Under each stern of a 35 kg twin-hull boat, a fin must meet the ground before the thruster does. It also holds the boat up ashore, where each fin carries up to half the weight.

It joins the underside of a 6 mm aluminium plate. That plate has two slots on its centre line, each 20.4 mm long and 10.4 mm wide, 58 mm apart between centres. Measure everything from the front slot's centre and the plate's underside.
- The plate continues at least 30 mm ahead.
- The thruster's nose begins 114 mm aft; keep clear of it.
- The thruster's lowest point is 102 mm down.
- Draught limits the fin to 120 mm down.

Design for 100 N sideways at the tip, in harbour water with weed and gravel. Quantity: 100 a year.

The side load bends the root. The fin reaches 106 mm down, 4 mm past the thruster, so 100 N at the tip makes 10.6 N m. A root 114 mm long and 10 mm thick has a section modulus of 1,900 mm³ and sees 5.6 MPa. The thickness also fits the slots with 0.2 mm each side.

Laser-cut 5052-H32 suits this: the shape is flat, resists harbour water and welds to the aluminium plate. Two tabs, 20 mm long, locate it in the slots. They are 5 mm high, so they stay 1 mm below the plate's top face.

The outline tapers to 27 mm at the tip, because the bending moment falls towards it. The front edge slopes aft by 31°, so weed slides down and off. The tip's corners are rounded to 8 mm for gravel. The root ends 28 mm ahead of the thruster's nose.

The part in CadQuery (millimetres):

```python
"""Skeg, welded under the plate. x runs aft, y up from the tip; the front slot's centre lies at x = 388, z = 5, and the plate's underside at y = 106."""

import cadquery as cq

KEEL_Z = 114
INSERT_FLANGE = 2
BRACKET_THICK = 6
BRACKET_Z = KEEL_Z - INSERT_FLANGE - BRACKET_THICK
SKEG_THICK, SKEG_RADIUS, SKEG_ROOT_Y, SKEG_TIP_Y = 10, 8, (360, 474), (424, 451)
SKEG_TABS_Y = (388, 446)
SKEG_TAB = 20

tabs = (
    cq.Workplane("XY")
    .pushPoints([(y, BRACKET_Z) for y in SKEG_TABS_Y])
    .box(SKEG_TAB, BRACKET_THICK - 1, SKEG_THICK, centered=(True, False, False))
)

skeg = (
    cq.Workplane("XY")
    .polyline([(SKEG_ROOT_Y[0], BRACKET_Z), (SKEG_TIP_Y[0], 0), (SKEG_TIP_Y[1], 0), (SKEG_ROOT_Y[1], BRACKET_Z)])
    .close()
    .extrude(SKEG_THICK)
    .faces("<Y")
    .edges("|Z")
    .fillet(SKEG_RADIUS)
    .union(tabs)
)

result = skeg
```
